The turret turns on a welding robot's first axis and carries its shoulder drive. Datum: centre of the first axis's output face; x forward, y left, z up; mm.

- Output: pilot 170, ten M10 and one 8 mm pin on a 152 circle. A 116 × 4 tube flange lies on it; cables rise through a 62 mm grommet.
- Shoulder axis: crosswise at x 75, z 156. Reducer face y −60, spigot 132 × 12, sixteen M8 on 146. Motor face y −32, pilot 110 × 3, four M8 on 145.
- Two M10 stoppers, y −86: at x −25, z 71, upright; at x 127, z 52, leaning 42° forward. 18 kN each, 56 kN when crushed.
- Fixed 25 mm post, at y 135 when the turn is 0°, top z 16, ends it at −81° and 261°: 6.6 kN, 25 kN when bending.
- Cable bar: two M6, x −34 and −59, y −32, z 116.
- Motor cover; lifting eye M8.
- 1,500 a year.

Reducer and motor face each other 28 mm apart, so one upright wall carries both, bored from either side. A 216 mm disc, 39 mm thick, joins it to the output.

Ductile iron suits the stops. The tooth that meets the post is 18 mm wide and about 38 mm long. At 25 kN, acting at its lower edge 16 mm below the root, it sees 25,000 × 16 / 2,050 = 195 MPa, still under the iron's yield, so the post bends first. The mass sits close to the turning axis, where it costs little torque.

Sand casting forms the wall, disc, stop lug and stopper lugs in one piece at 1,500 a year. The tooth is milled from the lug's underside, which clears the post's top by 2 mm. The ten M10 heads sit in 11 mm deep counterbores, leaving 25 mm under each. A rebate round the wall takes the cover's edge.

CAD program (FreeCAD, mm):

```python
"""Turret. The brief's datum, the centre of the output face, lies at z = 294 here; x and y are the same."""

import math
import FreeCAD as App
import Part
from FreeCAD import Vector

J2_FORWARD = 75
J2_UP = 450
LIMITS = dict(J2=(-90, 145))
X, Y, Z = Vector(1, 0, 0), Vector(0, 1, 0), Vector(0, 0, 1)
DRAFT = 1.5


def plane(at, x_dir, z_dir):
    return App.Placement(Vector(at), App.Rotation(x_dir, z_dir.cross(x_dir), z_dir, "ZXY"))


def facing(at, way):
    """The plane through a point whose normal is way."""
    return plane(at, Y if abs(way.y) < 1e-6 and abs(way.x) > 1e-6 else X if abs(way.x) < 1e-6 else Z, way)


def side(y):
    """The plane in which a side view is drawn: x forward, z up; its normal points to the right."""
    return plane((0, y, 0), X, Y * -1)


def oblong(u0, u1, v0, v1, radius=0):
    return [(u0, v0, radius), (u1, v0, radius), (u1, v1, radius), (u0, v1, radius)]


def centred(width, height, radius=0):
    return oblong(-width / 2, width / 2, -height / 2, height / 2, radius)


def inset(corners, by):
    """The counter-clockwise polygon, moved inward all round."""
    points, moved = [Vector(c[0], c[1], 0) for c in corners], []
    for k, p in enumerate(points):
        a, b = (p - points[k - 1]).normalize(), (points[(k + 1) % len(points)] - p).normalize()
        q = p + (Z.cross(a) + Z.cross(b)) * (by / (1 + a.dot(b)))
        moved.append((q.x, q.y, max(corners[k][2] - math.copysign(1, a.cross(b).z) * by, 0.5) if corners[k][2] else 0))
    return moved


def circle_of(place, pitch_circle, count, first=0):
    """Points on a pitch circle: count of them evenly spaced, or at a list of angles."""
    angles = [first + 360 * k / count for k in range(count)] if isinstance(count, int) else count
    r = pitch_circle / 2
    return [place.multVec(Vector(r * math.cos(math.radians(a)), r * math.sin(math.radians(a)), 0)) for a in angles]


def shifted(points, by):
    return [Vector(p) + by for p in points]


PITCH = {3: 0.5, 4: 0.7, 5: 0.8, 6: 1, 8: 1.25, 10: 1.5, 12: 1.75, 14: 2, 16: 2, 20: 2.5}
CLEAR = {3: 3.4, 4: 4.5, 5: 5.5, 6: 6.6, 8: 9, 10: 11, 12: 13, 16: 18}
LEAD_IN = 0.5
PILOT_HEIGHT = 3  # on every motor
MARK_WIDTH, MARK_DEPTH, MARK_LENGTH = 1.5, 1, 8

J2_MOTOR = dict(pilot=110, circle=145, screw=8)
J2_REDUCER = dict(d=160, pilot=132, circle=146, screws=16, screw=8)
REDUCER_SPIGOT = 12
STOCK = 3  # on cast faces that are machined
BASE_TOP = 242
J1_OUTPUT = 170
J1_FACE = 294
TUBE_WIDTH = 4
TUBE_FLANGE = 116
STOP_HEIGHT = 68
J1_OUTPUT_SCREW = 10
J1_OUTPUT_TAPS = circle_of(facing((0, 0, J1_FACE), Z), 152, [-10, 15, 45, 75, 105, 135, 165, 190, 270, 284])
J1_DOWEL = circle_of(facing((0, 0, J1_FACE), Z), 152, [90])
TURRET_DISC, TURRET_FOOT, TURRET_DECK = 216, 291, 330
J1_GROMMET = 62  # its greased lip lies on the harness's smooth sleeve and lets it turn
CASE_Y, J2_MOTOR_Y, WALL_Y = -60, -32, (-65, -25)
WALL_OUTLINE = [(-88, TURRET_DECK, 0), (175, TURRET_DECK, 0), (171, 548, 96), (30, 548, 150), (-48, 518, 30), (-85, 470, 15)]
WALL_RIBS = [(oblong(-56, -32, -72, -50, 6), 505), (oblong(-88, -66, -75, -50, 6), 463)]  # outline, top
J2_STRIKER_AT, J2_STRIKER, J2_STOPPER, STOPPER_STUD, STOPPER_Y = Vector(-33, 0, 103), 30, 34, 10, -86
J2_STOPPER_WAYS = [Z, Vector(math.sin(math.radians(42)), 0, math.cos(math.radians(42)))]
J2_STOPPER_TAPS = [
    ("tap", [Vector(J2_FORWARD, STOPPER_Y, J2_UP) + App.Rotation(Y, limit + beyond).multVec(J2_STRIKER_AT)
             - way * (J2_STRIKER / 2 + J2_STOPPER) + X * lead], way, STOPPER_STUD, 17)
    for limit, beyond, way, lead in zip(LIMITS["J2"], (-1.5, 1.5), J2_STOPPER_WAYS, (2, 0))]
LUG_Y = -99
J2_REAR_LUG = [(-50, TURRET_DECK, 0), (-9, TURRET_DECK, 0), (-10, 367.5, 2), (-44, 367.5, 5)]
J2_FRONT_LUG = [(70, TURRET_DECK, 0), (147.5, TURRET_DECK, 0), (114, 360, 4), (100, 360, 8)]
FRONT_LUG_RIB, FRONT_LUG_FOOT = [(20, LUG_Y, 6), (147.5, LUG_Y, 1), (147.5, WALL_Y[1], 6), (20, WALL_Y[1], 6)], 314
J1_LUG = [(-150, -15, 5), (-90, -45, 5), (-90, 45, 5), (-150, 15, 5)]
J1_LUG_FOOT, J1_TOOTH, J1_TOOTH_FOOT = BASE_TOP + STOP_HEIGHT + 2, 18, 296  # the tooth is milled from the lug's underside, in one with the disc
SHELL_Y = -44
SHELL_SEAT = inset([(-150, 280, 0), (174, 280, 0), (174, 550, 96), (35, 550, 150), (-150, 491, 0)], 4)
SHELL_TAPS = [("tap", [(170, -38, 364)], X, 4, 10), ("tap", [(x, -38, 546) for x in (60, 74)], Z, 4, 10)]
EYE_AT = [(J2_FORWARD, -54, 544)]  # the eye lifts the turret with its drive, not the whole arm
J2_CASE = facing((J2_FORWARD, CASE_Y, J2_UP), Y * -1)
J2_DRIVE = facing((J2_FORWARD, J2_MOTOR_Y, J2_UP), Y * -1)
BAR_HOLES = (0, 25)

# Seats and threads for a reducer and, from the other side of the wall, its motor.
DRIVE_HOLES = [
    ("seat", [J2_CASE.Base], Y * -1, J2_REDUCER["pilot"], REDUCER_SPIGOT + 1),
    ("tap", circle_of(J2_CASE, J2_REDUCER["circle"], J2_REDUCER["screws"], 180 / J2_REDUCER["screws"]),
     Y * -1, J2_REDUCER["screw"], 2.25 * J2_REDUCER["screw"]),
    ("pocket", [J2_CASE.Base], Y * -1, 50, J2_MOTOR_Y - CASE_Y),
    ("seat", [J2_DRIVE.Base], Y, J2_MOTOR["pilot"], PILOT_HEIGHT + 1),
    ("tap", circle_of(J2_DRIVE, J2_MOTOR["circle"], 4, 45), Y, J2_MOTOR["screw"], 2 * J2_MOTOR["screw"] + 2)]

LUG_TAPS = ("tap", [(x, 0, TURRET_DECK) for x in (-139, -123)], Z, 4, 12 - 4) if False else ("tap", [(x, 0, TURRET_DECK) for x in (-139, -123)], Z, 8, 12)  # for the cam of the user's zone switch
# kind, places, way out, diameter, depth
TURRET_HOLES = [
    ("seat", [(0, 0, TURRET_FOOT)], Z * -1, J1_OUTPUT, J1_FACE - TURRET_FOOT),
    ("pocket", [(0, 0, J1_FACE)], Z * -1, TUBE_FLANGE + 2, TUBE_WIDTH + 1),
    ("pocket", [(0, 0, J1_FACE)], Z * -1, J1_GROMMET, TURRET_DECK - J1_FACE + 1),
    ("drill", J1_OUTPUT_TAPS, Z * -1, CLEAR[J1_OUTPUT_SCREW], 25),
    ("ream", J1_DOWEL, Z * -1, 8, 11),
    ("spot", shifted(J1_OUTPUT_TAPS, Z * (TURRET_DECK - J1_FACE)), Z, 17, TURRET_DECK - J1_FACE - 25),
    LUG_TAPS, *J2_STOPPER_TAPS,
    *(("spot", shifted(at, out * STOCK), out, 20, STOCK) for _, at, out, _, _ in J2_STOPPER_TAPS),
    *DRIVE_HOLES,
    ("pocket", [(J2_FORWARD, CASE_Y - 8, J2_UP)], Y * -1, J2_REDUCER["d"] + 6, 8),
    *SHELL_TAPS,
    ("tap", EYE_AT, Z, 8, 15), ("spot", shifted(EYE_AT, Z * 6), Z, 24, 6),
    ("tap", [(-34 - x, J2_MOTOR_Y, 410) for x in BAR_HOLES], Y, 6, 14)]


def corner_arcs(corners):
    """Start, middle and end of the arc at each corner (u, v, radius) of a polygon."""
    points, arcs = [Vector(c[0], c[1], 0) for c in corners], []
    for k, corner in enumerate(corners):
        p, radius = points[k], corner[2] if len(corner) > 2 else 0
        a, b = (points[k - 1] - p).normalize(), (points[(k + 1) % len(points)] - p).normalize()
        half = math.acos(a.dot(b)) / 2
        run = radius / math.tan(half)
        arcs.append((p + a * run, p + (a + b).normalize() * (radius / math.sin(half) - radius), p + b * run) if radius else (p, p, p))
    return arcs


def outline(corners, place):
    """A polygon with rounded corners (u, v, radius)."""
    arcs, edges = [[place.multVec(p) for p in arc] for arc in corner_arcs(corners)], []
    for (a, m, b), following in zip(arcs, arcs[1:] + arcs[:1]):
        if (a - b).Length > 1e-6:
            edges.append(Part.Arc(a, m, b).toShape())
        if (following[0] - b).Length > 1e-6:
            edges.append(Part.LineSegment(b, following[0]).toShape())
    return Part.Wire(edges)


def prism(corners, place, height):
    return Part.Face(outline(corners, place)).extrude(place.Rotation.multVec(Z * height))


def drafted(corners, height, edge=0):
    """An outline on the deck, drawn up or down with draft, its far edge rounded."""
    tip = inset(corners, abs(height) * math.tan(math.radians(DRAFT)))
    far = TURRET_DECK + height
    solid = Part.makeLoft([outline(corners, facing((0, 0, TURRET_DECK), Z)), outline(tip, facing((0, 0, far), Z))], True, True)
    return solid.makeFillet(edge, [e for e in solid.Edges if abs(e.CenterOfMass.z - far) < 1e-3]) if edge else solid


def hole_section(kind, d, depth):
    """Half section of one hole (diameter, z), from its mouth down."""
    if kind == "seat":
        return [(0, 0), (d + 2 * LEAD_IN, 0), (d, -LEAD_IN), (d, -depth), (0, -depth)]
    if kind in ("tap", "ream"):
        core, deep = drilled_first(kind, d, depth)
        return [(0, 0), (d, 0), (d, -depth), (core, -depth), (core, -deep), (0, -deep - core / 2 * math.tan(math.radians(20)))]
    return [(0, 0), (d, 0), (d, -depth), (0, -depth)]


def drilled_first(kind, d, depth):
    """Diameter and depth of the drill that goes before a tap or reamer."""
    if kind == "tap":
        return d - PITCH[d], depth + 2 * PITCH[d]
    return d - 0.2, depth + 1


def drill(part, tables):
    """Cuts tables of holes into the part."""
    for kind, at, out, d, depth in tables:
        points = [Vector(w / 2, 0, z) for w, z in hole_section(kind, d, depth)]
        cutter = Part.Face(Part.makePolygon(points + points[:1])).revolve(Vector(0, 0, 0), Z, 360)
        part = part.cut([cutter.transformed(facing(p, out).toMatrix()) for p in at])
    return part


def zero_mark(centre, out, way, radius):
    """A radial notch that ends at radius. Each joint has one on either side, and they line up at its zero, or at 90 degrees on J1."""
    slot = centred(MARK_LENGTH + MARK_WIDTH, MARK_WIDTH, MARK_WIDTH / 2)
    return prism(slot, plane(Vector(centre) + way * (radius - MARK_LENGTH / 2), way, out), -MARK_DEPTH)


def turret_casting():
    right, left = WALL_Y
    wall = prism(WALL_OUTLINE, side(0), 100)
    wall = wall.common(prism([(right, TURRET_DECK), (left, TURRET_DECK), (left - 4.2, 560), (right + 4.2, 560)], plane((-200, 0, 0), Y, X), 400))
    height = TURRET_DECK - TURRET_FOOT + STOCK
    disc = Part.makeCone(TURRET_DISC / 2, TURRET_DISC / 2 - height * math.tan(math.radians(DRAFT)), height)
    disc = disc.transformed(facing((0, 0, TURRET_DECK), Z * -1).toMatrix())
    casting = wall.fuse(disc).removeSplitter()
    casting = casting.fuse([drafted(J1_LUG, J1_TOOTH_FOOT - TURRET_DECK), drafted(FRONT_LUG_RIB, FRONT_LUG_FOOT - TURRET_DECK)]).removeSplitter()
    lugs = [prism(lug, side(right + 5), 50).common(drafted(oblong(-100, 200, LUG_Y, 0), 50)) for lug in (J2_REAR_LUG, J2_FRONT_LUG)]
    casting = casting.fuse(lugs).removeSplitter()
    return casting.fuse([drafted(rib, top - TURRET_DECK, edge=1) for rib, top in WALL_RIBS]).removeSplitter()


# milled faces and pockets
underside = Part.makeBox(400, 400, STOCK + 0.5, Vector(-200, -200, TURRET_FOOT - STOCK - 0.5))
teeth = [prism(oblong(-200, -112, *sorted((s * J1_TOOTH / 2, s * 70)), 8.5), plane((0, 0, J1_LUG_FOOT), X, Z * -1), J1_LUG_FOOT - J1_TOOTH_FOOT + 0.5) for s in (1, -1)]
motor_face = Part.makeBox(440, 10.5, 260, Vector(-180, J2_MOTOR_Y, 380))
shell_rebate = Part.makeBox(290, 20.5, 290, Vector(-80, SHELL_Y, 300)).cut(prism(SHELL_SEAT, side(SHELL_Y - 1), -23))

turret = turret_casting()
for skim in [underside, *teeth, motor_face, shell_rebate]:
    turret = turret.cut(skim)
turret = drill(turret, TURRET_HOLES)
turret = turret.cut(zero_mark((0, 0, TURRET_FOOT), Z * -1, Y, TURRET_DISC / 2))

result = turret
Part.show(result)
```
